When the thumb lets go of a pipette, a spring lifts the plunger rod until it meets an adjustable stop. That stop is wanted here. A service bench shifts it to correct the delivered volume, then it must stay put. Heights count from the stop face, which points down.
- It sits in the head of a brass screw: M7 × 0.5 thread from 1 mm below the face to 4 mm above, then a smooth Ø7.6 mm bore up to 8 mm.
- The rod passes through: a round Ø4.45 mm stem that slides and turns, with a 5 mm hexagon below that strikes the face.
- Piston area is 1.37 mm². Correction must resolve well within 0.24 µL.
- A tube key comes down round the stem. Everything enters through an 8 mm hexagonal hole.
- The face carries 4 to 6 N at rest, and about 30 N more when the push button is pulled off.
- 10,000 are needed a year.

The stop has to move finely and then hold, so it is a threaded plug with a rubber ring. One turn moves it 0.5 mm, which is 0.5 × 1.37 = 0.68 µL, so 0.24 µL is about a third of a turn.

It is turned from brass, with stop face, bore and thread cut in one chucking so that the face runs square to the rod.

A groove of Ø6 × 1.3 mm above the thread takes a 1 mm O-ring. In the Ø7.6 mm bore the ring has 0.8 mm, a squeeze of 20%, and its friction keeps the plug where it is left.

The Ø4.5 mm bore guides the stem over the full 8 mm with 0.05 mm of play. The hexagon still overlaps the face by 5.7 mm², so 36 N presses with about 6 MPa.

A slot 1 mm wide and deep crosses the top for the key. The head is Ø7.4 mm, clear of both the smooth bore and the 8 mm hole.

The part in CadQuery (millimetres):

```python
"""Stop plug."""

import cadquery as cq

PLUG_D = 7
PLUG_L = 8
PLUG_EDGE = 0.3
SLOT = 1
LOCK_D = 6
LOCK_W = 1.3
LOCK_Z = 5.1
LOCK_BORE = 7.6
ROD_BORE = 4.5

# Upper stop of the rod, M7 x 0.5; the O-ring in its groove keeps it where it is set. To calibrate,
# the button is pulled off and a tube key, slid down the rod, turns the plug by its slot
r, head = PLUG_D / 2, LOCK_BORE / 2 - 0.1
plug = (
    cq.Workplane("XZ")
    .polyline([
        (0, 0),
        (r - PLUG_EDGE, 0),
        (r, PLUG_EDGE),
        (r, LOCK_Z),
        (LOCK_D / 2, LOCK_Z),
        (LOCK_D / 2, LOCK_Z + LOCK_W),
        (head, LOCK_Z + LOCK_W),
        (head, PLUG_L),
        (0, PLUG_L),
    ])
    .close()
    .revolve(360, (0, 0, 0), (0, 1, 0))
    .faces(">Z")
    .workplane(origin=(0, 0, PLUG_L))
    .hole(ROD_BORE)
    .cut(cq.Workplane("XY", origin=(0, 0, PLUG_L)).box(LOCK_BORE, SLOT, 2 * SLOT))
)

result = plug
```
